The lower half of a small case for a drone's motion sensor. The sensor is bonded under a brass weight that floats between foam pads, with a circuit board above. Heights run down from the seam with the lid; plan positions are from the centre.

- The lid is 32 x 42 mm, with corners cut off by 2.5 mm and 2.2 mm sockets at (±11, ±16).
- The board, 28.5 x 38.5 x 1 mm, lies level with the seam, and has 2.2 mm holes at the same four places. Its plug socket, 8 mm wide and 2.9 mm high, hangs below it at one short side.
- The weight is 26 x 25 x 4 mm. Pads of 3 mm diameter, 2.2 mm high when squeezed, sit above it and below it, the lower ones at (±8, ±10.5).
- The sensor board, 16 x 14 x 1 mm with its chip, hangs under the weight and must never touch.
- The flat underside is taped down. Another module stands 19 mm from the centre at one long side.
- 2,000 a year.

The stack inside gives the depth: board 1, pad 2.2, weight 4, pad 2.2, then room for the sensor, and a floor of 1.3 mm. Pads straight on the floor would leave the sensor board and its chip only 2.2 mm. So the lower pads stand on four bosses 1.8 mm high, which makes 4 mm under the weight and 12.5 mm in all.

I mould the half as a cup in ABS, with 1.3 mm walls and 1° of draft. ABS bonds well to the lid.

Four posts carry the board 1 mm below the seam. Each has a 2 mm pin that passes through the board and 0.8 mm into the lid, so the same pins place all three. The posts keep 1.5 mm clear of the weight, which can swing without knocking. A notch 9 mm wide and 4.2 mm deep in one short wall opens to the seam for the plug, and needs no slide in the mould.

The part in build123d (millimetres):

```python
"""Inertial base. Four low bosses carry the lower cushions, and leave the sensor board room to swing."""

from math import sqrt
from build123d import *

DRAFT = 1.0
LOW, HIGH = (Align.CENTER, Align.CENTER, Align.MIN), (Align.CENTER, Align.CENTER, Align.MAX)
CASE_CORNER, CASE_CORNER_R = 2.5, 1.5  # the modules' corners are cut off
CASE_WALL = 1.3
CASE_EDGE = 1
CASE_FILLET = 0.5
CASE_POST_D = 4
CASE_PIN_D = 2
INERTIAL_CASE = (32, 42, 15)
INERTIAL_SPLIT = 12.5
INERTIAL_BOARD = (28.5, 38.5, 1)
INERTIAL_POSTS = (22, 32)
WEIGHT = (26, 25, 4)
CUSHION_D = 3
CUSHION_GAP = 2.2
CUSHION_X = 8
CUSHION_YS = (10.5, 5.5)
CUSHION_BOSS_H = INERTIAL_SPLIT - CASE_WALL - INERTIAL_BOARD[2] - WEIGHT[2] - 2 * CUSHION_GAP
SOCKET = (8, 4.3, 2.9)


def four(x, y):
    """Four places, symmetric about both axes."""
    return [(x, y), (-x, y), (-x, -y), (x, -y)]


def both_sides(points):
    """An outline that is symmetric about x, from its upper half."""
    return [(x, -y) for x, y in points] + points[::-1]


def outline(points, radius=0):
    """A polygon, with its corners rounded."""
    area = sum(a[0] * b[1] - a[1] * b[0] for a, b in zip(points, points[1:] + points[:1]))
    with BuildSketch() as sketch:
        Polygon(*(points if area > 0 else points[::-1]), align=None)
        if radius:
            fillet(sketch.vertices(), radius)
    return sketch.sketch


def drafted(sketch, height, angle=DRAFT):
    """The sketch raised by height, with draft on all of its walls; a negative angle opens it upward."""
    solids = []
    for island in sketch.faces():
        with BuildPart() as prism:
            extrude(island, amount=height, dir=(0, 0, 1))
            draft([face for face in prism.faces() if abs(face.normal_at().Z) < 0.01], Plane.XY, angle)
        solids += prism.solids()
    return Part(solids)


def slab(width, length, radius):
    with BuildSketch() as sketch:
        RectangleRounded(width, length, radius)
    return sketch.sketch


def cut_corners(width, length, corner, radius):
    """A rectangle with its corners cut off."""
    x, y = width / 2, length / 2
    return outline(both_sides([(-x, y - corner), (corner - x, y), (x - corner, y), (x, y - corner)]), radius)


def cup_room(plan, depth):
    """The room in a moulded cup that is open at z = 0."""
    with BuildPart() as room:
        add(drafted(plan, depth))
        fillet(room.faces().sort_by(Axis.Z)[-1].edges(), CASE_FILLET)
    return room.part


def case_plan(size, inset=0):
    """A module's outline, or that of the room inside its wall."""
    return cut_corners(size[0] - 2 * inset, size[1] - 2 * inset, CASE_CORNER - inset * (2 - sqrt(2)), CASE_CORNER_R - inset / 2)


def case_half(size, depth):
    """A cup that is open at z = 0, the seam, with its edge broken."""
    with BuildPart() as cup:
        add(drafted(case_plan(size), depth))
        chamfer(cup.faces().sort_by(Axis.Z)[-1].edges(), min(CASE_EDGE, depth / 4))
        add(cup_room(case_plan(size, CASE_WALL), depth - CASE_WALL), mode=Mode.SUBTRACT)
    return cup.part


def case_base(size, seam, posts, board_t, mouths=()):
    """The lower half of a module's case, seam at z = 0 and bottom up. Four pinned posts carry the board."""
    with BuildPart() as base:
        add(case_half(size, seam))
        with Locations(*[(x, y, board_t) for x, y in four(posts[0] / 2, posts[1] / 2)]):
            Cone(CASE_POST_D / 2 - 0.15, CASE_POST_D / 2, seam - board_t - 1, align=LOW)
            Cone(CASE_PIN_D / 2 - 0.05, CASE_PIN_D / 2, board_t + 0.8, align=HIGH)
        for y, width, height in mouths:
            with Locations((0, y)):
                add(drafted(slab(width, 2 * CASE_WALL + 1, 0.3), height), mode=Mode.SUBTRACT)
    return base.part


INERTIAL_MOUTHS = [(INERTIAL_CASE[1] / 2, SOCKET[0] + 1, INERTIAL_BOARD[2] + SOCKET[2] + 0.3)]

with BuildPart() as base:
    add(case_base(INERTIAL_CASE, INERTIAL_SPLIT, INERTIAL_POSTS, INERTIAL_BOARD[2], INERTIAL_MOUTHS))
    with Locations(*[(x, y, INERTIAL_SPLIT - CASE_WALL) for x, y in four(CUSHION_X, CUSHION_YS[0])]):
        Cone(CUSHION_D / 2, CUSHION_D / 2 + 0.1, CUSHION_BOSS_H, align=HIGH)

result = base.part
```
